We need the link that guides the hip of a walking toy's leg. It swings on the side frame and holds the hip 29.5 mm from that pivot.

On the frame stands a 3.4 mm peg with two lugs, 5.6 mm across and 1.4 wide, their undersides 3.0 mm above the frame's face. They point 125° from the outward horizontal, while the link swings between 13 and 64°, counting both of the leg's knee holes, for a long and a short stride.

The leg lies on the link's outer side, in a layer that starts 3.0 mm above the frame. It is 3.2 mm thick and has a 3.6 mm hole with a slot 6.0 × 1.7 mm across it. In walking that slot stands 47 to 112° from the link's line.

Children assemble it by hand, with no separate fasteners. A forced foot pulls or pushes the link with up to 30 N. Eight per toy, 800,000 a year.

Each end meets a bayonet, one as the hole and the other as the peg.

At the frame end there is a keyhole: a 3.6 mm hole with a slot 6.0 × 1.7 mm. I lay the slot along the link. The frame's lugs then stay at least 61° out of line, and the eye keeps its full side walls, which carry the pull. At the hip end a 3.4 mm peg carries lugs, also along the link, which the leg's slot never comes nearer than 47°.

Ends are 2.6 mm thick in the 3.0 mm space, with 0.2 of play on each side. The lugs stand 3.6 above the hip end, for the 3.2 mm leg.

The body is a 2 mm web that swells to 9.6 mm in the middle. The 30 N acts 3.1 mm off its plane at the hip and bends it to about 20 MPa, which ABS holds.

ABS, injection moulded, suits the numbers and the twisting by hand. Two windows under the lugs let a two-part mould form them.

The part in CadQuery (millimetres):

```python
"""Upper rocker. The frame's pivot is the origin, the hip lies on +x, and z counts outward from the link's middle plane, 1.5 mm above the frame's face."""

import math
import cadquery as cq

DRAFT = 1
FINE_DRAFT = 0.6  # on the peg
PLAY = 0.2  # of every pivot, across and along
LEAD_IN = 0.3
UPPER_ROCKER = 29.5
ROD_T, LEG_T, WEB_T = 2.6, 3.2, 2
PEG_D, LUG_SPAN, LUG_W, LUG_T = 3.4, 5.6, 1.4, 1.2
LUG_HEIGHT = ROD_T / 2 + 2 * PLAY + LEG_T  # underside of a link's lugs, from its middle plane
SMALL_EYE_D = 8
UPPER_ROCKER_W = 9.6
EDGE_R = 0.3


def slope(height, degrees=DRAFT):
    return height * math.tan(math.radians(degrees))


def polar(radius, degrees):
    return (radius * math.cos(math.radians(degrees)), radius * math.sin(math.radians(degrees)))


def peg(d, z0, z1, draft, lead):
    """A round peg from z0 up to z1 that narrows toward z1, with a lead-in there."""
    r = d / 2 - slope(z1 - z0, draft)
    return (
        cq.Workplane("XZ")
        .polyline([(0, z0), (d / 2, z0), (r, z1 - lead), (r - lead, z1), (0, z1)])
        .close()
        .revolve(360, (0, 0, 0), (0, 1, 0))
    )


def keyhole():
    hole = cq.Workplane("XY").circle((PEG_D + PLAY) / 2).extrude(ROD_T, both=True)
    slot = cq.Workplane("XY").rect(LUG_SPAN + 2 * PLAY, LUG_W + 1.5 * PLAY).extrude(ROD_T, both=True)
    return hole.union(slot)


def lug_windows(foot, lugs):
    """The room under a bayonet's two lugs, through which the mould forms them."""
    inner = PEG_D / 2 - 0.25
    grow = 2 * slope(lugs - foot)
    return (
        cq.Workplane("XY", origin=((LUG_SPAN / 2 + inner) / 2, 0, foot))
        .rect(LUG_SPAN / 2 - inner + grow, LUG_W + grow)
        .workplane(offset=lugs - foot)
        .rect(LUG_SPAN / 2 - inner, LUG_W)
        .loft()
        .mirror("YZ", (0, 0, 0), union=True)
    )


def bayonet(foot, lugs):
    """A peg from z = foot, with two lugs along x whose undersides lie at z = lugs."""
    bar = cq.Workplane("XY", origin=(0, 0, lugs)).rect(LUG_SPAN, LUG_W).extrude(LUG_T)
    return peg(PEG_D, foot, lugs + LUG_T + LEAD_IN, FINE_DRAFT, LEAD_IN).union(bar)


end_r = SMALL_EYE_D / 2
x, y = polar(end_r, 96)
rocker = (
    cq.Workplane("XY")
    .moveTo(x, y)
    .threePointArc((UPPER_ROCKER / 2, UPPER_ROCKER_W / 2), (UPPER_ROCKER - x, y))
    .threePointArc((UPPER_ROCKER + end_r, 0), (UPPER_ROCKER - x, -y))
    .threePointArc((UPPER_ROCKER / 2, -UPPER_ROCKER_W / 2), (x, -y))
    .threePointArc((-end_r, 0), (x, y))
    .close()
    .extrude(WEB_T / 2, both=True)
    .faces("|Z")
    .edges()
    .fillet(EDGE_R)
)
eyes = (
    cq.Workplane("XY")
    .pushPoints([(0, 0), (UPPER_ROCKER, 0)])
    .circle(end_r - 0.35)
    .extrude(ROD_T / 2, both=True)
)

result = (
    rocker.union(eyes)
    .cut(keyhole())
    .union(bayonet(ROD_T / 2, LUG_HEIGHT).translate((UPPER_ROCKER, 0, 0)))
    .cut(lug_windows(-ROD_T / 2, LUG_HEIGHT).translate((UPPER_ROCKER, 0, 0)))
)
```
